The left upper arm of a toy robot, silver in colour, is a shell split lengthwise, and this is the outboard half. Measure down from the shoulder's lift axis, which runs front to rear in the split plane. Two 9 mm studs on that axis carry the arm between cheeks 28.8 mm apart; it swings from 10° to 80°. A gearbox 16 mm thick hangs inside, reaching 12.4 mm round the axis, with 3.8 mm pegs to front and rear at 21.5 and 39.5 mm down. They press with up to 20 N. The elbow axis is 65 mm down and 1 mm back. There the forearm's cheek starts 13.3 mm outboard, with a bore that narrows from 8.14 to 8.03 mm and 16.3 mm of radius inside its fork. Its gearbox swings into the elbow from below, through 90°. Round the axis it reaches 12.4 mm, and its lid ends 4 mm outboard, with a collar 2 mm high round a 7.3 mm hole. Its hub lies wholly in the inboard half. Motor leads pass from arm to elbow. The inboard half has two 4 mm sockets, 1.2 mm deep, for 2 x 6 mm tapping screws: one 45.3 mm down and 13.2 mm forward, one 47.5 mm down and 11.8 mm back. Quantity: 100,000 a year.

ABS takes silver paint well and is strong enough for 20 N at a peg, so one moulding with a 1.7 mm wall is both skin and frame.

The round top is 28 mm wide, 0.4 mm clear of each shoulder cheek. Half-round 9.25 mm seats in its front and rear walls close on the studs when the arm is shut. Short ribs beside the gearbox hold its pegs in the same way.

At the elbow I form a barrel of 15.5 mm radius that ends 13 mm out, which leaves 0.3 mm to the forearm's cheek. A trunnion that tapers from 7.84 to 7.75 mm runs in the cheek's bore over 4.7 mm, with 0.3 mm of play. The barrel is cut open round its lower half so that the gearbox can swing, and a gap in its upper wall passes the leads. A short hexagonal stud stands in its middle and enters the hole in the gearbox's lid; the inboard half's longer stud takes the hub's torque.

Two spigots with pilot holes align the halves. The screws come from the inboard side, so the outside stays clean.

The part in FreeCAD (millimetres):

```python
"""Left upper arm outer. The origin is on the lift axis, in the split plane; X points to the rear, Y up and Z outboard."""

import math
import FreeCAD as App
import Part
from FreeCAD import Vector

RIB, DRAFT, RIB_DRAFT = 1.2, 1, 0.6
RUN, SEAT = 0.25, 0.1  # play across a journal, and a side in a seat
BELOW, ABOVE = -4, 50  # ribs and bosses run between these heights, as far as the shell has room
PILOT_D, BOSS_D = 1.6, 4.2
SPIGOT_D, SPIGOT_H = 3.8, 1.2  # each boss enters the well opposite
PEG_D = 3.8
LEAD_IN = 0.4
ELBOW_AT = (-2, 1, -65)  # from the shoulder, on the hanging upper arm
SWING_RANGE = (-20, 120)
ELBOW_RANGE = (-17, 73)
CAP_R, CAP_W, CAP_TOP = 22.5, 14, 16  # the upper arm's round top
STUD_D = 9
ARM = [(-13.8, -7, 4), (-13.8, -27, 10), (-16.8, -34, 12), (-17.8, -58, 4), (15.5, -58, 4), (15.3, -33, 12), (13.8, -27, 10), (13.8, -7, 4)]
ARM_WALL, ARM_LEDGE = 1.7, [(-22, 17.8), (-9, 12.4), (9, 9), (22, 12), (22, -5), (-22, -5)]  # the ledge, from the elbow
ARM_ROWS = [(5, 0.2, 0.2, 0.2, 0.2), (9.5, 0.6, 0.6, 0.5, 0.5), (12.3, 3.6, 3.6, 1, 1), (13.4, 10, 10, 8, 8)]
ARM_SCREWS = [(-13.2, -45.3), (11.8, -47.5)]
BARREL_R, BARREL_W, TRUNNION_D = 15.5, 15, 8
BARREL_GAP, BARREL_GAP_H = (5, 10.6, -58, -51.4), 10  # in the barrel's wall, toward the box
BARREL_SLOT = (-173, 9)  # the elbow gearbox's nose swings between these angles
CHEEK_R = 16
MODULE = 0.5
MESH_CLOSER = 0.08
PINION = 8
SPUR = 32
CLUTCH_WHEEL = 42
HUB_KEY = 6
MASTER_FLAT = 0.55  # one corner is cut off each hexagon key, so that it goes in one way only
CASE_H = 8
COLLAR_H = 2
BODY_BOX = {"wheel": (11.5, 14.5), "spur_side": -1, "turn": 1}
LIFT_BOX = {"pegs": ((21.5, 0), (39.5, 0))}
ELBOW_BOX = {"wheel": (5.5, -20), "spur_side": 1, "turn": 1}
LOBE_HALF = 20
HOME_MARGIN = 2
LEAF_TILT = 8
ELBOW_BOX_IN = 2
SKIN_TOLERANCE = 0.03


def tan(angle):
    return math.tan(math.radians(angle))


def polar(radius, angle, centre=(0, 0)):
    return centre[0] + radius * math.cos(math.radians(angle)), centre[1] + radius * math.sin(math.radians(angle))


def bearing(a, b):
    """The angle of the line from a to b."""
    return math.degrees(math.atan2(b[1] - a[1], b[0] - a[0]))


def crossing(a, ra, b, rb, side):
    """The point ra from a and rb from b, left (1) or right (-1) of the line from a to b."""
    d = math.dist(a, b)
    return polar(ra, bearing(a, b) + side * math.degrees(math.acos((ra**2 + d**2 - rb**2) / (2 * ra * d))), a)


def oblong(x0, x1, y0, y1):
    return [(x0, y0), (x1, y0), (x1, y1), (x0, y1)]


def regular(count, across_flats):
    return [polar(across_flats / 2 / math.cos(math.pi / count), 360 * k / count) for k in range(count)]


def keyed(across_flats, turn=0):
    """A hexagon whose corner at that angle is cut off."""
    (reach, _), *others = regular(6, across_flats)
    flat = [(reach - MASTER_FLAT, way * MASTER_FLAT * tan(60)) for way in (-1, 1)]
    return [swung(corner, turn) for corner in flat + others]


def outline(corners):
    """The edges round corners (x, y, radius), anticlockwise."""
    points = [Vector(x, y, 0) for x, y, _ in corners]
    pairs = list(zip(points, points[1:] + points[:1]))
    ways = [(b - a).normalize() for a, b in pairs]
    turns = [math.atan2(ways[k - 1].cross(w).z, ways[k - 1].dot(w)) for k, w in enumerate(ways)]
    legs = [c[2] * abs(math.tan(t / 2)) for c, t in zip(corners, turns)]
    room = [min(1, 0.9 * (b - a).Length / (legs[k] + legs[(k + 1) % len(legs)] + 1e-9)) for k, (a, b) in enumerate(pairs)]
    ends = []
    for k, point in enumerate(points):
        before, after, half = ways[k - 1], ways[k], turns[k] / 2
        out = (before + after).cross(Vector(0, 0, 1)).normalize()
        r = corners[k][2] * min(room[k - 1], room[k])
        leg = r * abs(math.tan(half))
        ends.append([point - before * leg, point - out * math.copysign(r / math.cos(half) - r, half), point + after * leg])
    edges = []
    for here, following in zip(ends, ends[1:] + ends[:1]):
        edges.append(Part.Arc(*here).toShape())
        edges.append(Part.LineSegment(here[2], following[0]).toShape())
    return edges


def grown(corners, grow, z):
    """The corners (x, y) at the height z, with the sides moved outward."""
    points = [Vector(x, y, z) for x, y in corners]
    pairs = list(zip(points, points[1:] + points[:1]))
    sense = math.copysign(1, sum(a.cross(b).z for a, b in pairs))
    ways = [(b - a).normalize() for a, b in pairs]
    moved = []
    for k, point in enumerate(points):
        before, after = ways[k - 1], ways[k]
        out = (before + after).cross(Vector(0, 0, sense)).normalize()
        moved.append(point + out * (grow / math.cos(before.getAngle(after) / 2)))
    return moved


def enclosed(faces):
    """The solid inside the faces."""
    shell = Part.makeCompound(faces)
    shell.sewShape()
    return Part.Solid(shell)


def slab(corners, z0=BELOW, z1=ABOVE, draft=DRAFT, grow=0.0, true_at=None):
    """The outline raised from z0 to z1. It narrows upward by the draft, and has its sizes at the height true_at (z0 if left out)."""
    true_at = z0 if true_at is None else true_at
    low, high = (grown(corners, grow - (z - true_at) * tan(draft), z) for z in (z0, z1))
    loops = [low, high]
    for k in range(len(low)):
        loops.append([low[k - 1], low[k], high[k], high[k - 1]])
    return enclosed([Part.Face(Part.makePolygon(loop + loop[:1])) for loop in loops])


def pin(at, d, z0, z1, draft):
    """A round of diameter d at z0 that narrows toward z1 by the draft."""
    base = Vector(at[0], at[1], z0)
    cone = Part.makeCone(d / 2, d / 2 - (z1 - z0) * tan(draft), z1 - z0, base)
    return cone.rotated(base, Vector(0, 0, 1), -90)  # the edge along its side faces -Y, where a boss has its rib


def rod(x0, x1, y, d):
    """A round along X that lies in the seam."""
    return Part.makeCylinder(d / 2, x1 - x0, Vector(x1, y, 0), Vector(-1, 0, 0))


def peg(at, d, z0, z1, draft=0.0):
    """A round of diameter d at z0, whose tip at z1, further down, has a lead-in."""
    tip, edge = d / 2 - (z0 - z1) * tan(draft), z1 + LEAD_IN
    neck, down = tip + LEAD_IN * tan(draft), Vector(0, 0, -1)
    shank = Part.makeCone(d / 2, neck, z0 - edge, Vector(at[0], at[1], z0), down)
    return shank.fuse(Part.makeCone(neck, tip - LEAD_IN, LEAD_IN, Vector(at[0], at[1], edge), down))


def strip(a, b, width):
    """Corners of a bar from a to b."""
    angle = bearing(a, b)
    return [polar(width / 2, angle + turn, end) for end, turn in ((a, 90), (a, -90), (b, -90), (b, 90))]


def rib(a, b, thick=RIB):
    """A rib that hangs from the shell's crown."""
    return slab(strip(a, b, thick), BELOW, ABOVE, -RIB_DRAFT, true_at=0)


def boss(at, d=BOSS_D):
    return pin(at, d, BELOW, ABOVE, -RIB_DRAFT)


def traced(corners, count):
    """Points round the outline, anticlockwise, closer together where it turns."""
    edges, fine = outline(corners), 8 * count
    step = sum(edge.Length for edge in edges) / fine
    points, along = [], 0.0
    for edge in edges:
        while along < edge.Length:
            points.append(edge.valueAt(edge.getParameterByLength(along)))
            along += step
        along -= edge.Length
    points = points[:fine]
    turns = [math.degrees((points[k] - points[k - 1]).getAngle(points[(k + 1) % fine] - points[k])) for k in range(fine)]
    weights = [500 / fine + sum(turns[(k + j) % fine] * (7 - abs(j)) for j in range(-6, 7)) / 49 for k in range(fine)]
    run = [0]
    for weight in weights:
        run.append(run[-1] + weight)
    spaced, k = [], 0
    for n in range(count):
        s = run[-1] * n / count
        while run[k + 1] <= s:
            k += 1
        spaced.append(points[k] + (points[(k + 1) % fine] - points[k]) * ((s - run[k]) / weights[k]))
    return spaced


def mix(a, b, t):
    return [p + (q - p) * t for p, q in zip(a, b)]


def pillow(corners, rows, depth=0.0, count=48):
    """A sculpted half body: the outline, lofted up through rows that draw it in, and closed at the last row's height.
    It reaches a little past the seam. With a depth it is the same body that far under the skin."""
    rim = traced(corners, count)
    x0, x1 = min(p.x for p in rim), max(p.x for p in rim)
    y0, y1 = min(p.y for p in rim), max(p.y for p in rim)
    boxes = [(0, x0, x1, y0, y1)] + [(z, x0 + a, x1 - b, y0 + c, y1 - d) for z, a, b, c, d in rows]
    top, a, b, c, d = rows[-1]
    boxes.append((top, x0 + (x1 - x0) * 0.97 * a / (a + b), x1 - (x1 - x0) * 0.97 * b / (a + b), y0 + (y1 - y0) * 0.97 * c / (c + d), y1 - (y1 - y0) * 0.97 * d / (c + d)))
    joints = [boxes[0], *(mix(a, b, 0.5) for a, b in zip(boxes[1:-2], boxes[2:-1])), boxes[-1]]

    def box(t):
        k = min(int(t), len(joints) - 2)
        return mix(mix(joints[k], boxes[k + 1], t - k), mix(boxes[k + 1], joints[k + 1], t - k), t - k)

    def ring(t):
        z, a, b, c, d = box(t)
        return [Vector(a + (p.x - x0) * (b - a) / (x1 - x0), c + (p.y - y0) * (d - c) / (y1 - y0), z) for p in rim]

    rings, normals = [], []
    for t in [k / 6 for k in range(6 * (len(joints) - 1) + 1)]:
        points, higher = ring(t), ring(t + 0.001)
        normals.append([(points[(k + 1) % count] - points[k - 1]).cross(higher[k] - p).normalize() for k, p in enumerate(points)])
        rings.append(points)
    for _ in range(4):  # evened out, so that the inside doesn't fold under a tight corner
        bands = list(zip([normals[0], *normals], normals, [*normals[1:], normals[-1]]))
        normals = [[sum((row[(k + j) % count] for row in band for j in (-1, 0, 1)), Vector()) for k in range(count)] for band in bands]
    rings = [[p - n * (depth / n.Length) for p, n in zip(points, row)] for points, row in zip(rings, normals)]
    rings[0] = [Vector(p.x, p.y, -1 - 0.3 * depth) for p in rings[0]]
    middle, up = sum(rings[-1], Vector()) / count, sum(normals[-1], Vector()).normalize()
    rings[-1] = [p - up * (p - middle).dot(up) for p in rings[-1]]
    surface = Part.BSplineSurface()
    surface.approximate([smooth_ring(points) for points in rings], 3, 3, 2, SKIN_TOLERANCE, ParamType="ChordLength")
    skin = surface.toShape()
    ends = [Part.Face(Part.Wire([edge])) for edge in skin.Edges if edge.isClosed()]
    return enclosed([skin, *ends])


def smooth_ring(poles):
    """Points on the closed cubic spline of these poles."""
    points = []
    for k in range(len(poles) + 1):
        a, b, c, d = (poles[(k + j) % len(poles)] for j in (-1, 0, 1, 2))
        points += [(a + b * 4 + c) / 6, (a + b * 23 + c * 23 + d) / 48]
    return points[:-1]


def spigots(places):
    return [peg(at, SPIGOT_D, 1, -SPIGOT_H, RIB_DRAFT) for at in places]


def pilot(at, z0, z1):
    return pin(at, PILOT_D + (z1 - z0) * tan(RIB_DRAFT), z0, z1, RIB_DRAFT)


def pilots(places):
    """Pilot holes, cored on as far as a core pin is stiff."""
    return [pilot(at, -2, 6) for at in places]


def braced(at, d, corners):
    """A boss, joined to the outline's wall."""
    wall = min(((p.x, p.y) for p in traced(corners, 200)), key=lambda p: math.dist(p, at))
    return [boss(at, d), rib(at, wall, d - 0.6)]


def screw_bosses(places, corners):
    return [solid for at in places for solid in braced(at, BOSS_D, corners)]


def swung(point, angle, origin=(0, 0)):
    """A point of a link that stands at origin and is turned by the angle."""
    return polar(math.hypot(*point), bearing((0, 0), point) + angle, origin)


def spur_at(box):
    return crossing((0, 0), MODULE * (CLUTCH_WHEEL + PINION) / 2 - MESH_CLOSER, box["wheel"], MODULE * (SPUR + PINION) / 2, box["spur_side"])


def switch_angle(box):
    """The angle at which a gearbox's home switch touches its hub."""
    return bearing((0, 0), spur_at(box)) - 90 + LEAF_TILT


def lobe_angle(box, from_home):
    """Where the middle of the hub's lobe, which closes that switch, stands in the case, with the joint so many degrees from the low end of its range."""
    return switch_angle(box) + box["turn"] * (LOBE_HALF - HOME_MARGIN + from_home)


LOBE_AT = lobe_angle(BODY_BOX, -SWING_RANGE[0]) + 90
ELBOW_KEY_AT = lobe_angle(ELBOW_BOX, 0) - LOBE_AT - ELBOW_RANGE[0]


def dome(r):
    """A little more than the upper half of a ball."""
    return Part.makeSphere(r, Vector(0, 0, 0), Vector(0, 0, 1), -4, 90, 360)


def cheeks(grow):
    """What is cut off both sides of the round top."""
    return [slab(oblong(s * (CAP_W - grow), s * 30, -30, 30), draft=-RIB_DRAFT, true_at=0) for s in (1, -1)]


# From the lift axis down: the round top, the box that holds the lift gearbox, and the elbow's barrel.
elbow = ELBOW_AT[1:]
width = BARREL_W + ELBOW_AT[0]  # of this half of the barrel
box_face = CASE_H + ELBOW_AT[0] - ELBOW_BOX_IN  # of the elbow gearbox
ledge = [(elbow[0] + y, elbow[1] + z) for y, z in ARM_LEDGE]

top = dome(CAP_R).cut([*cheeks(0), slab(oblong(-30, 30, CAP_TOP, 30), draft=-DRAFT, true_at=0)])
top_room = dome(CAP_R - ARM_WALL).cut(cheeks(ARM_WALL))

outer = pillow(ARM, ARM_ROWS)
outer = outer.cut([slab(ledge, draft=-DRAFT, true_at=0), pin(elbow, 2 * CHEEK_R + 1, width - 0.3, ABOVE, -DRAFT)])
outer = outer.fuse([top, pin(elbow, 2 * BARREL_R, -1, width, DRAFT), pin(elbow, TRUNNION_D, 5, width + 5, 0.55)])
under_seam = Part.makeBox(300, 600, 40, Vector(-150, -150, -40))
outer = outer.cut(under_seam)
outer = outer.fuse(spigots(ARM_SCREWS))

pegs, flank = [-u for u, _ in LIFT_BOX["pegs"]], CASE_H + SEAT + 0.8
rooms = [
    top_room,
    pin(elbow, 2 * (BARREL_R - ARM_WALL), -2, width - ARM_WALL, DRAFT),
    slab(oblong(-CAP_W + ARM_WALL + 0.5, CAP_W - ARM_WALL - 0.5, -14, 0), -2, 10.5),
    slab(oblong(-7, 7, elbow[1] + 8, elbow[1] + 22), -2, width - 4),
]

ribs = screw_bosses(ARM_SCREWS, ARM)
ribs += [rib((y, z), (y, z - 7), 3.4) for y, z in ARM_SCREWS]
ribs += [rib((s * flank, u - 3), (s * flank, u + 3)) for s in (1, -1) for u in pegs]
ribs.append(pin(elbow, STUD_D, box_face + COLLAR_H + 0.2, width, -RIB_DRAFT))
ribs.append(slab(keyed(HUB_KEY, ELBOW_KEY_AT), 0.2, width, -0.5, true_at=box_face).translated(Vector(elbow[0], elbow[1], 0)))

openings = [pin(elbow, 3.2, BELOW, width + 3.4, RIB_DRAFT), slab(oblong(*BARREL_GAP), BELOW, BARREL_GAP_H, true_at=0)]
sweep = [polar(22, BARREL_SLOT[0] + (BARREL_SLOT[1] - BARREL_SLOT[0]) * k / 5, elbow) for k in range(6)]
sweep += [polar(6.5, angle, elbow) for angle in (BARREL_SLOT[1], -40, -90, -140, BARREL_SLOT[0])]
openings.append(slab(sweep, BELOW, box_face + 3.4))
openings += [rod(-20, -9, 0, STUD_D + RUN), rod(9, 20, 0, STUD_D + RUN)]
openings += [rod(-11, 11, u, PEG_D + SEAT) for u in pegs]
openings += pilots(ARM_SCREWS)

hollow = pillow(ARM, ARM_ROWS, depth=ARM_WALL)
hollow = hollow.cut([slab(ledge, draft=-DRAFT, grow=ARM_WALL, true_at=0), pin(elbow, 2 * CHEEK_R + 1 + 2 * ARM_WALL, width - 0.3 - ARM_WALL, ABOVE, -DRAFT)])
hollow = hollow.fuse(rooms)
hollow = hollow.cut(ribs)
hollow = hollow.fuse(openings)

result = outer.cut(hollow).removeSplitter()
Part.show(result)
```
